- Five a year, for a welded portal that holds a motor drive over a couch.
- Job: join the portal's two posts at the top and carry the drive's mast.
- Datum: the inner face of one post. The other post's inner face lies 930 mm away. Both posts are 25 mm square tube, and the part's top is level with the 3 mm caps that close them.
- Mast: 25 mm square tube, standing on top at 465 mm.
- A short closed stub of the same tube meets one side at 541.5 mm.
- All these joints are welded shut all round.
- Load at the mast: 270 N down and 80 N·m of twist about the part's length. The twist matters, since it tilts the drive's axis.
- Environment: dry laboratory.

Bending and twist come together, which calls for a closed section. I take the posts' own size, 25 × 25 × 3 mm in structural steel S355, so that faces meet flush and one bar stock serves the whole portal. It is sawn square to 930 mm.

Taken as simply supported, the beam sees 270 N × 0.93 m / 4 = 63 N·m. On 1,590 mm³ that is 39 MPa, and about three times as much at the vent's edge, against a yield of 355. It sags 1.1 mm at most, and less with welded ends. Half the twist goes to each post: 40 N·m / (2 × 479 mm² × 3 mm) = 14 MPa. Strength is ample; stiffness in twist is what the closed tube is there for.

Welding seals both ends, so a 5 mm hole at mid-length lets hot air out. It goes through the underside only, opposite the mast.

The part in build123d (millimetres):

```python
"""Beam. Its length runs along +Z from the datum post's inner face; +Y is up in the portal."""

from build123d import *

TUBE, TUBE_WALL, TUBE_R = 25, 3, 4
PORTAL_SPAN = 980
VENT = 5  # lets the air out of a tube that is welded shut
BEAM_L = PORTAL_SPAN - 2 * TUBE


def facing(point, way):
    """A place whose z points the given way."""
    return Plane(origin=point, z_dir=way).location


def tube_section(width, wall, height=None):
    with BuildSketch() as sketch:
        RectangleRounded(width, height or width, TUBE_R)
        RectangleRounded(width - 2 * wall, (height or width) - 2 * wall, TUBE_R - wall, mode=Mode.SUBTRACT)
    return sketch.sketch


with BuildPart() as beam:
    extrude(tube_section(TUBE, TUBE_WALL), amount=BEAM_L)
    with Locations(facing((0, -TUBE / 2, BEAM_L / 2), (0, -1, 0))):
        Hole(VENT / 2, 2 * TUBE_WALL)

result = beam.part
```
